Enamel alone isn't trusted between the coils and the steel of a 220 V servo motor. Each flank of each stator tooth needs a separate layer of insulation.

- Slot side, in section: the tooth's flank is 19.5 long. At its inner end a shoe runs out square for 5.0; at its outer end the yoke runs out square for 12.0 to the slot's middle. The corners have a radius of 0.4.
- The stack is 100 long.
- The wire is 2.04 thick. Its first layer lies against the flank, and three layers reach 6.5 out from the steel. At the shoe there is one layer.
- At least 2 mm of surface between any wire and bare steel, at the ends too.
- The layer may take up no more than 0.3 of the slot.
- It goes in along the stack before winding, and must hold its shape until the coil traps it.
- Winding up to 130 °C, varnished.
- Yearly need: 288,000.

Polyester film 0.25 thick insulates well and costs the slot little room. I cut it on a steel-rule die and fold it hot, so that it stays a channel while it is slid in.

The back covers the 19.5 flank. The short leg is 4.8, just inside the shoe's 5.0, so it can't hang into the slot's mouth. The single layer of wire there reaches 2.3 from the steel flank, which leaves 2.5 of film beyond it. The long leg is 11, which goes 4.5 past the coil's outer layer and stops 1 short of the slot's middle, clear of the film from the next tooth.

The folds have an inside radius of 0.3, so 0.55 outside. That is larger than the slot's 0.4, and the film lies flat against the steel.

At 105 long it stands 2.5 proud of the stack at each end, which gives the creepage there.

The part in OpenSCAD (millimetres):

```openscad
// Slot liner. A channel of film: its back lies on the tooth's flank (x = 0), its legs on the shoe and on the yoke.

$fn = 96;

STACK_L = 100;
SLOT_IN = 51.5;
SLOT_OUT = 71;
LINER_T = 0.25;
LINER_R = 0.3;
LINER_PROUD = 2.5;  // the film stands proud of the core by the creepage distance
LINER_LEGS = [4.8, 11];

depth = SLOT_OUT - SLOT_IN;
short = LINER_LEGS[0];
long = LINER_LEGS[1];

// points of an arc about c, from angle a to angle b
function arc(c, r, a, b, n = $fn / 4) =
    [for (i = [0:n]) c + r * [cos(a + (b - a) * i / n), sin(a + (b - a) * i / n)]];

module liner_profile() {
    bend = LINER_R + LINER_T;
    low = [bend, bend];
    high = [bend, depth - bend];
    outer = concat([[short, 0]], arc(low, bend, 270, 180), arc(high, bend, 180, 90), [[long, depth]]);
    inner = concat([[long, depth - LINER_T]], arc(high, LINER_R, 90, 180), arc(low, LINER_R, 180, 270), [[short, LINER_T]]);
    polygon(concat(outer, inner));
}

linear_extrude(height = STACK_L + 2 * LINER_PROUD, center = true)
    liner_profile();
```
